A fixed cover keeps dropped screws off the rail and belt of a table unit, while the table's saddle slides around and beneath it. With z measured from the deck and x from the unit's middle, end plates stand at y ±203 and hold the cover with M2.5 screws at x ±46, z 20.5. Inside, the saddle reaches z 23.5 out to x ±42; from there to x ±52 its top is at z 14.7, and it rises again outside x ±57. The table's underside passes at z 27. Nothing may touch when a hand presses on the middle with 50 N. Each robot has two, which makes 600 a year.

The saddle surrounds the cover on every side, so it can be held only at its ends and has to span 406 mm. A constant section that must be straight and stiff in little height calls for an extrusion, in 6063-T6, anodised.

The top is 1.8 mm thick, between z 24.2 and 26. That leaves 0.7 mm above the saddle and 1 mm below the table. Skirts 7 mm wide hang down to z 15.5. They close the sides, take the M2.5 threads in their ends, and supply most of the stiffness: the section has about 2,800 mm⁴.

Under 50 N the span sinks FL³/48EI = 0.36 mm, and the thin top dips by roughly 0.2 mm more between the skirts. The sum stays inside the 0.7 mm gap, though not by much. A bent sheet would have no room for end threads.

CAD program (FreeCAD, mm):

```python
"""Y cover."""

import math
import FreeCAD as App
import Part
from FreeCAD import Vector

PITCH = {2.5: 0.45, 3: 0.5, 4: 0.7, 5: 0.8, 6: 1, 8: 1.25}
TAP_DRILL = {2.5: 2.05, 3: 2.5, 4: 3.3, 5: 4.2, 6: 5, 8: 6.8}
Y_HALF_L = 203
Y_HALF_W = 50
Y_H = 26
Y_COVER_PORT = (46, 20.5)


def holes(shape, out, points, d, depth):
    for p in points:
        shape = shape.cut(Part.makeCylinder(d / 2, depth, p, -out))
    return shape


def cones(shape, out, points, depth, wide, narrow, height):
    for p in points:
        shape = shape.cut(Part.makeCone(wide / 2, narrow / 2, height, p - out * depth, -out))
    return shape


def blind_tapped(shape, out, points, m, depth):
    """A thread at its major diameter, with the tap drill and its point below."""
    shape = holes(shape, out, points, m, depth)
    shape = holes(shape, out, points, TAP_DRILL[m], depth + 2 * PITCH[m])
    return cones(shape, out, points, depth + 2 * PITCH[m], TAP_DRILL[m], 0, 0.3 * TAP_DRILL[m])


def outline(y, *corners):
    """A face across Y through square corners (x, z, radius)."""
    points = [Vector(x, y, z) for x, z, radius in corners]
    edges = []
    last = None
    first = None
    for i, p in enumerate(points):
        radius = corners[i][2]
        back = (points[i - 1] - p).normalize()
        ahead = (points[(i + 1) % len(points)] - p).normalize()
        start = p + back * radius
        middle = p + (back + ahead) * (radius * (1 - math.sqrt(0.5)))
        end = p + ahead * radius
        if last is None:
            first = start
        else:
            edges.append(Part.LineSegment(last, start).toShape())
        edges.append(Part.Arc(start, middle, end).toShape())
        last = end
    edges.append(Part.LineSegment(last, first).toShape())
    return Part.Face(Part.Wire(edges))


def symmetric(y, *corners):
    """An outline from its half on one side of the z axis."""
    return outline(y, *corners, *[(-x, z, radius) for x, z, radius in reversed(corners)])


profile = symmetric(-Y_HALF_L, (Y_HALF_W, Y_H, 1), (Y_HALF_W, 15.5, 0.5), (43, 15.5, 2), (43, Y_H - 1.8, 0.8))
part = profile.extrude(Vector(0, 2 * Y_HALF_L, 0))
for end in (-1, 1):
    ports = [Vector(side * Y_COVER_PORT[0], end * Y_HALF_L, Y_COVER_PORT[1]) for side in (-1, 1)]
    part = blind_tapped(part, Vector(0, end, 0), ports, 2.5, 8)

result = part
Part.show(result)
```
